A backup cell sits behind a steel panel on a robot's stand. It is changed every year or two from outside, so the way in needs a cover that one person can take off with a hex key.

Sizes in mm, from the middle of the opening:
- opening 50 x 32 with R5 corners, in a flat panel
- M3 threads at (±27, ±20), 3 deep, for cap screws 5 long with 5.5 heads
- neighbouring screw heads, 5.7 across, at (±36, ±20); the cover must stay clear of them
- a second opening lies 66 below the first

The cover keeps out dirt and takes an occasional knock from a shoe or trolley. Its colour matches the painted panel. 600 a year.

A flat plate is enough: the panel is flat, and nothing presses on the lid from inside. It is laser cut from DC01 sheet, which cuts cleanly and takes paint well, then tumbled and painted.

The size follows from its surroundings. At 62 x 48 mm it overlaps the opening by 6 mm at the ends and 8 mm along the sides, and leaves 4 mm from each screw's centre to the edge, more than the head's radius of 2.75. It stays about 2 mm clear of the neighbouring heads.

The thickness is 1.5 mm. A 5 mm screw then reaches 3.5 mm in, through all of the panel's 3 mm thread. The four holes are 3.4 mm, and the corners have R3 so that they do not catch.

CAD program (FreeCAD, mm):

```python
"""Battery lid."""

import FreeCAD as App
import Part
from FreeCAD import Vector

CLEAR = {2: 2.4, 2.5: 2.9, 3: 3.4, 4: 4.5, 5: 5.5, 6: 6.6, 8: 9}
BATTERY_LID = (62, 48, 1.5)
LID_SCREWS = (54, 40)


def corners(size, places=((0, 0),)):
    return [(x + sx * size[0] / 2, y + sy * size[1] / 2) for x, y in places for sx in (-1, 1) for sy in (-1, 1)]


length, width, thickness = BATTERY_LID

lid = Part.makeBox(length, width, thickness, Vector(-length / 2, -width / 2, 0))
upright = [e for e in lid.Edges if e.BoundBox.ZLength > thickness / 2]
lid = lid.makeFillet(3, upright)

holes = [Part.makeCylinder(CLEAR[3] / 2, thickness + 2, Vector(x, y, -1)) for x, y in corners(LID_SCREWS)]
result = lid.cut(holes)

Part.show(result)
```
